Design the right wing of a brick-built toy fly. It is a 3.2 mm plate of the system, held by one stud, 4.8 mm across and 1.7 mm high, on a brick 7.8 mm square. With that stud's centre as datum, the wing covers four 8 mm pitches, the stud's own and three toward the tail; its inner edge is straight and stays within 4 mm of the datum line, while its outer edge slants from one pitch wide at the head to two at the tail. The fly shakes at 2.5 g, which twists the wing on its stud with about 0.4 mN m. Off the fly, it must take studs on the 8 mm grid below and carry sockets along its straight edge, so fits are held to 0.01 mm. The yearly number is 50,000.

With a single stud to hold a long overhang, the grip and a low mass matter most. The wing is injection-moulded ABS, 31.8 mm long and 7.8 to 15.8 mm wide, hollow below a 1.2 mm top.

At the datum the stud is caught in three places: the front wall, the straight side wall and a round post between the rows. The post's diameter is 8√2 − 4.75 = 6.56 mm, so it touches the studs along the straight edge with the same 0.05 mm total squeeze as the walls. The two posts further back are bored to 4.75 mm, which saves plastic and leaves walls of 0.9 mm.

The slanted edge would cut across the second row of studs on a plate below. Three notches, 4.8 mm wide, let those studs pass. They also trim the posts to the studs' own radius of 2.4 mm, so the second row adds no grip.

Four studs stand along the straight edge. They are closed on top and cored to 2.6 mm from below, so that they don't sink.

CAD program (build123d, mm):

```python
"""Right wing."""

import math
from build123d import *

PITCH = 8
WIDTH = 7.8
PLATE_H = 3.2
STUD_D = 4.8
STUD_H = 1.7
STUD_EDGE = 0.2  # rounding that leads a stud into its socket
CLUTCH = 0.05  # a socket is this much tighter than its stud, which asks for moulds that hold 0.01
SOCKET = STUD_D - CLUTCH
SOCKET_DEPTH = 1.8
ROOF = 1.2  # top wall of bricks and plates
LEAD_IN = 0.3  # chamfer of sockets and seats
EDGE = 0.1
STUD_CORE_D = 2.6  # hollow under a solid stud
WING_STUDS = 4
WING_L = (WING_STUDS - 1) * PITCH + WIDTH
WING_SWEEP = math.degrees(math.atan2(PITCH, WING_L))
NOTCH_W = STUD_D
TUBE_D = PITCH * math.sqrt(2) - SOCKET  # grips the studs along the straight edge; the notches take its squeeze off the second row
UP = (Align.CENTER, Align.CENTER, Align.MIN)


def stud(diameter=STUD_D):
    with BuildPart() as part:
        Cylinder(diameter / 2, STUD_H, align=UP)
        fillet(part.edges().sort_by(Axis.Z)[-1], STUD_EDGE)
    return part.part


def round_socket(depth=SOCKET_DEPTH):
    """The room for one stud, with its lead-in."""
    with BuildPart() as room:
        Cylinder(SOCKET / 2, depth, align=UP)
        Cone(SOCKET / 2 + LEAD_IN / 2, SOCKET / 2, LEAD_IN, align=UP)
    return room.part


def wing_outline():
    """The first stud is on the origin; the slanted edge lies toward +y."""
    front, rear = -WIDTH / 2, WING_L - WIDTH / 2
    with BuildSketch() as outline:
        Polygon((front, -WIDTH / 2), (rear, -WIDTH / 2), (rear, WIDTH / 2 + PITCH), (front, WIDTH / 2), align=None)
        fillet(outline.vertices(), EDGE)
    return outline.sketch


def wing_hollow():
    """The underside: walls and tubes that grip studs, and notches in the slanted edge."""
    tubes = [((k - 0.5) * PITCH, PITCH / 2) for k in range(1, WING_STUDS)]
    notches = [Location((k * PITCH, PITCH), 90 + WING_SWEEP) for k in range(1, WING_STUDS)]
    with BuildSketch() as hollow:
        add(wing_outline())
        offset(amount=-(WIDTH - SOCKET) / 2, kind=Kind.INTERSECTION)
        with Locations(*tubes):
            Circle(TUBE_D / 2, mode=Mode.SUBTRACT)
        with Locations(*tubes[1:]):
            Circle(SOCKET / 2)
        with Locations(*notches):
            SlotCenterPoint((STUD_D / 2, 0), (0, 0), NOTCH_W)
        add(wing_outline(), mode=Mode.INTERSECT)
    return hollow.sketch


with BuildPart() as wing:
    extrude(wing_outline(), PLATE_H, dir=(0, 0, 1))
    fillet(wing.edges().group_by(Axis.Z)[-1], EDGE / 2)
    extrude(wing_hollow(), PLATE_H - ROOF, dir=(0, 0, 1), mode=Mode.SUBTRACT)
    add(round_socket(LEAD_IN), mode=Mode.SUBTRACT)
    with GridLocations(PITCH, 0, WING_STUDS, 1, align=(Align.MIN, Align.CENTER)):
        with Locations((0, 0, PLATE_H)):
            add(stud())
        Cylinder(STUD_CORE_D / 2, PLATE_H + STUD_H - ROOF, align=UP, mode=Mode.SUBTRACT)

result = wing.part
```
